Please design the plate that ties the lifting column to its four guide blocks, 300 a year. Datum: middle of the plate's lower edge.

Blocks are 84 long, centred at (±106, 35) and (±106, 285), each with four M6 threads on a 35 square. The column is 160 wide, on the other face, with M10 threads at (±68, 172), (±68, 236) and (±68, 300). Each block pulls or pushes with 1.7 kN.

Polyurethane buffers of 20 diameter meet the plate's ends at ±106. They set its length at 320. Two 12 mm inductive switches look at the plate's face on its centre line. At the bottom of the stroke one is level with 15, at the top the other is level with 295. Neither may see metal until the plate has run 1 to 2 mm too far. The plate must stay flat, since the rails follow it.

The buffers want full-length ends at ±106 and the switches want no metal at the centre, so the plate is 272 x 320 with a notch 40 wide in each end. The lower notch's floor is at 18.5 and the upper one's at 291.5, each 3.5 short of its switch's axis when the stroke ends. A little overrun then brings the edge in front of the switch.

It is 6061-T6, laser-cut from 20 mm plate and faced on both sides to 19, because flatness matters more than strength here. The two lower blocks' 3.4 kN act 137 below the column's lowest screws; over 250 x 19² / 6, with the screw holes taken off, that is about 31 MPa.

The sixteen M6 screws go in from the column's side. Their nearest counterbores begin 83 from the centre, just clear of the column's edge at 80, and are 6 deep so that the heads lie flush. The six M10 screws enter from the rail side, between the blocks.

The model, in CadQuery:

```python
"""Carriage plate."""

import cadquery as cq

DECK_Z = 140
COLUMN_BOLT = 68
LIFT_DOWN, LIFT_UP, OVERRUN = 150, 450, 5  # the working stroke, and the way from each of its ends to the buffers
SOLE_T = 20
RAIL_X = 106
BLOCK_HOLES = 35
BLOCK_SPAN = 250
BLOCK_LOW = 35
CARRIAGE_W, CARRIAGE_H, CARRIAGE_T, CARRIAGE_BOLTS = 272, 320, 19, (172, 236, 300)
BUFFER_H = 15
LIMIT_X = 0
LIMIT_Z = (195, 1075)
TRIP_W, TRIP_R, TRIP_SHORT = 40, 6, 3.5  # a notch in each end of the carriage: its floor trips the switch, and stands so far short of its axis where the stroke ends
SOLE_TOP = DECK_Z + SOLE_T
CARRIAGE_Z = SOLE_TOP + BUFFER_H + OVERRUN + LIFT_DOWN
CLEAR = {3: 3.4, 4: 4.5, 5: 5.5, 6: 6.6, 8: 9, 10: 11, 12: 13.5}
COUNTERBORE = {3: 6, 4: 8, 5: 10, 6: 11, 8: 15, 10: 18, 12: 20}


def corners(x, y=None):
    return [(a * x, b * (y or x)) for a, b in ((1, 1), (-1, 1), (-1, -1), (1, -1))]


BLOCKS = [(s * RAIL_X, BLOCK_LOW + i * BLOCK_SPAN) for s in (-1, 1) for i in (0, 1)]
BLOCK_BOLTS = [(x + u, z + v) for x, z in BLOCKS for u, v in corners(BLOCK_HOLES / 2)]
COLUMN_BOLTS = [(s * COLUMN_BOLT, z) for s in (-1, 1) for z in CARRIAGE_BOLTS]

x, left, right = CARRIAGE_W / 2, LIMIT_X - TRIP_W / 2, LIMIT_X + TRIP_W / 2
low, high = LIMIT_Z[0] + TRIP_SHORT + LIFT_DOWN - CARRIAGE_Z, LIMIT_Z[1] - TRIP_SHORT - LIFT_UP - CARRIAGE_Z
bottom, top = ([(-x, end), (left, end), (left, floor), (right, floor), (right, end), (x, end)] for end, floor in ((0, low), (CARRIAGE_H, high)))

result = (
    cq.Workplane("XY")
    .polyline(bottom + top[::-1])
    .close()
    .extrude(CARRIAGE_T)
    # notch floors
    .edges("|Z")
    .edges(cq.selectors.BoxSelector((left - 1, low - 1, -1), (right + 1, high + 1, CARRIAGE_T + 1)))
    .fillet(TRIP_R)
    # outer corners and notch mouths
    .edges("|Z and (<Y or >Y)")
    .fillet(4)
    .faces(">Z")
    .workplane(origin=(0, 0, 0))
    .pushPoints(BLOCK_BOLTS)
    .cboreHole(CLEAR[6], COUNTERBORE[6], 6)
    .faces(">Z")
    .workplane(origin=(0, 0, 0))
    .pushPoints(COLUMN_BOLTS)
    .hole(CLEAR[10])
)
```
